30,000 of these small pinions a year go into a model servo, where each spins greased on a fixed, hardened pin of 1.47 mm h5 at up to 3,400 rpm. Taking its lower end as zero, a plastic wheel is moulded round the first 0.6 mm and turns it with up to 13 mN m; a steel wheel of 37 teeth (module 0.3, 20°, shift -0.5) meshes with it between 1.15 and 1.95 mm, on an axis 6.9 mm away; and the next gear on the same pin stands on its upper end at 2.2 mm. The tooth force reaches 9 N and the pin sees 8 N.

The mating wheel and the centre distance leave 46 - 37 = 9 teeth. A shift of 0.5 prevents undercut and answers the wheel's. It also thickens the core: the root is 2.25 mm across, so 0.375 mm of metal remains round a 1.5 mm bore. There is no room for a separate bush, so the gear itself has to be the bearing.

Steel teeth on a steel wheel carry the 9 N over a face of only 0.8 mm. In the bore, 8 N gives about 2.4 MPa, which greased steel on a hard, ground pin can take. The bore is sized to H7, for 0.030 to 0.044 mm of play; more would let such small teeth drift apart.

The same teeth run the full 2.2 mm. The upper part meshes, and the lower part keys the plastic wheel without any extra feature. The piece is turned and drilled from bar, its bore is broached to H7, which a drill alone can't hold, and then it is hobbed.

The part in OpenSCAD (millimetres):

```openscad
// First pinion.

$fn = 96;

chamfer = 0.1;
gear_module = 0.3;
teeth = 9;
shift = 0.5;
thinning = 0;
tip_d = 3.55;
face = 2.2;
pressure_angle = 20;
root_fillet = 0.35;
gear_bore = 1.5;

arc_steps = 8;
eps = 0.01;

root_d = gear_module * (teeth - 2.5 + 2 * shift);
pitch_r = gear_module * teeth / 2;
base_r = pitch_r * cos(pressure_angle);
root_r = root_d / 2;
tip_r = tip_d / 2;
thickness = gear_module * (PI / 2 + 2 * shift * tan(pressure_angle)) - thinning;

root_gap = norm(flank(root_r, 1, 0) - flank(root_r, -1, 1));
fillet_r = min(root_fillet * gear_module, 0.44 * root_gap);
bulge = fillet_r * (1 - cos(45));
foot_r = max(base_r, root_r + fillet_r);

function polar(r, angle) = [r * cos(angle), r * sin(angle)];

function degrees(angle) = angle * 180 / PI;

function flank(r, side, tooth, aside = 0) =
    let (
        roll = acos(min(base_r / r, 1)),
        half = degrees(thickness / (2 * pitch_r) + tan(pressure_angle) - tan(roll) + aside / r)
            - pressure_angle + roll
    )
    polar(r, 360 * tooth / teeth + side * half);

// Points of the arc from a through b to c, without c itself.
function arc(a, b, c) =
    let (
        u = b - a,
        v = c - a,
        d = 2 * (u.x * v.y - u.y * v.x),
        centre = a + [v.y * (u * u) - u.y * (v * v), u.x * (v * v) - v.x * (u * u)] / d,
        p = a - centre,
        q = c - centre,
        start = atan2(p.y, p.x),
        sweep = atan2(p.x * q.y - p.y * q.x, p * q)
    )
    [for (i = [0 : arc_steps - 1]) centre + polar(norm(p), start + sweep * i / arc_steps)];

function tooth_points(tooth) = concat(
    arc(flank(root_r, -1, tooth, fillet_r),
        flank(root_r + bulge, -1, tooth, bulge),
        flank(root_r + fillet_r, -1, tooth)),
    [flank(root_r + fillet_r, -1, tooth)],
    arc(flank(foot_r, -1, tooth),
        flank((foot_r + tip_r) / 2, -1, tooth),
        flank(tip_r, -1, tooth)),
    arc(flank(tip_r, -1, tooth), flank(tip_r, 0, tooth) * tip_r / norm(flank(tip_r, 0, tooth)) / tip_r * norm(flank(tip_r, 0, tooth)),
        flank(tip_r, 1, tooth)),
    arc(flank(tip_r, 1, tooth),
        flank((foot_r + tip_r) / 2, 1, tooth),
        flank(foot_r, 1, tooth)),
    [flank(foot_r, 1, tooth)],
    arc(flank(root_r + fillet_r, 1, tooth),
        flank(root_r + bulge, 1, tooth, bulge),
        flank(root_r, 1, tooth, fillet_r)),
    arc(flank(root_r, 1, tooth, fillet_r),
        flank(root_r, 0, tooth + 0.5),
        flank(root_r, -1, tooth + 1, fillet_r))
);

// Involute spur gear with one tooth on +x.
module gear_outline() {
    polygon([for (tooth = [0 : teeth - 1]) each tooth_points(tooth)]);
}

// A through hole that is entered from its upper end.
module hole(d, length, lead_in = chamfer) {
    r = d / 2;
    rotate_extrude()
        polygon([
            [0, -eps],
            [r, -eps],
            [r, length - lead_in],
            [r + lead_in, length],
            [r + lead_in, length + eps],
            [0, length + eps]
        ]);
}

difference() {
    linear_extrude(face) gear_outline();
    hole(gear_bore, face);
}
```
